- Function: the fixed pin on which a left pedal or hand grip turns.
- Datum: the crank's outer face; distances run outward.
- Crank: an eye 11 mm thick, tapped 1/2-20 left-handed, with a flat face about Ø20. The pin is tightened with a 15 mm pedal spanner before the pedal goes on.
- Pedal: two plain bushes of Ø12 bore, at 5.5 to 17.5 mm and 87.2 to 99.2 mm.
- Retention: an M8 plain washer, 1.6 mm thick, and a DIN 471 circlip for an 8 mm shaft, outside the second bush. A cap closes the space at 103.7 mm.
- Load: 500 N across the pin at 78 mm.
- Slow turning up to 76 rpm, both ways.
- Quantity: 6,000 a year.

Bending decides the steel. At the neck between thread and collar the push gives 500 × 78 = 39 N m, or 298 MPa on the Ø11 that the neck needs to enter the crank. Hardened 23MnB4 carries it with ample reserve, and it can be cold headed, which forms the collar without turning a whole bar down to the shank.

The collar is Ø18 and seats on the crank's face. It is 5.2 mm high, so it stops 0.3 mm short of the first bush, and two flats 15 mm apart take the spanner. A 0.5 mm fillet eases the step to the shank. The left-handed thread is rolled and reaches 11 mm, the full eye. The 1.5 mm neck behind the collar is turned down to Ø11, because the crank's thread runs right up to the face and is only about Ø11.3 at its crests. At the blank's Ø11.87 the neck would jam there, and the collar couldn't seat.

The shank is ground to 11.95 mm for 0.05 mm of play in the bushes. It ends at 99.5 mm, 0.3 mm past the outer one, so the washer bears on the shoulder and doesn't pinch the pedal. An Ø8 tail with the circlip groove ends at 103 mm, under the cap. An M8 washer may be up to 1.8 mm thick, so the groove starts at 101.3 mm, which still leaves 0.8 mm of tail beyond it. From 101.1 mm, where a 1.6 mm washer ends, it would let the circlip in over 1.7 mm at most.

The model, in CadQuery:

```python
"""Left spindle. Its thread is rolled left-handed."""

import cadquery as cq

M8_WASHER, WASHER_SPREAD = 1.6, 0.2  # an M8 washer may be up to 1.8 thick
CLIPS = {8: (7.6, 0.8, 1.5, 3.2), 12: (11.5, 1, 1.8, 3.3), 17: (16.2, 1, 2.3, 3.8)}  # DIN 471 by shaft: groove, gauge, width, lug; a groove is 0.1 wider than its clip
SPINDLE, SPINDLE_LENGTH, SPINDLE_COLLAR, SPINDLE_COLLAR_HEIGHT, SPINDLE_FLATS = 12, 99.5, 18, 5.2, 15
PEDAL_THREAD, SPINDLE_THREAD = 12.7, 11  # 1/2-20 pedal thread, left-handed on the left
SPINDLE_TAIL, SPINDLE_END, SPINDLE_PLAY, SPINDLE_FILLET = 8, 103, 0.05, 0.5


def clip_groove(shaft, z):
    """For a DIN 471 circlip that holds what ends at z."""
    groove, gauge = CLIPS[shaft][:2]
    return cq.Workplane("XY", origin=(0, 0, z)).circle(shaft).circle(groove / 2).extrude(gauge + 0.1)


THREAD_NECK = 11  # clears the crests of the crank's thread, about 11.3, so that the collar seats

r, collar, tail, thread = (SPINDLE - SPINDLE_PLAY) / 2, SPINDLE_COLLAR / 2, SPINDLE_TAIL / 2, PEDAL_THREAD / 2
pin = (
    cq.Workplane("XZ")
    .moveTo(0, -SPINDLE_THREAD)
    .lineTo(thread, -SPINDLE_THREAD)
    .lineTo(thread, -1.5)
    .lineTo(THREAD_NECK / 2, -1.5)
    .lineTo(THREAD_NECK / 2, 0)
    .lineTo(collar, 0)
    .lineTo(collar, SPINDLE_COLLAR_HEIGHT)
    .lineTo(r + SPINDLE_FILLET, SPINDLE_COLLAR_HEIGHT)
    .tangentArcPoint((-SPINDLE_FILLET, SPINDLE_FILLET))
    .lineTo(r, SPINDLE_LENGTH)
    .lineTo(tail, SPINDLE_LENGTH)
    .lineTo(tail, SPINDLE_END)
    .lineTo(0, SPINDLE_END)
    .close()
    .revolve(360, (0, 0, 0), (0, 1, 0))
)
flats = (
    cq.Workplane("XY")
    .pushPoints([(0, way * (SPINDLE_FLATS + SPINDLE) / 2) for way in (1, -1)])
    .box(SPINDLE_COLLAR, SPINDLE, SPINDLE_COLLAR_HEIGHT, centered=(True, True, False))
)

result = pin.cut(flats).cut(clip_groove(SPINDLE_TAIL, SPINDLE_LENGTH + M8_WASHER + WASHER_SPREAD))
```
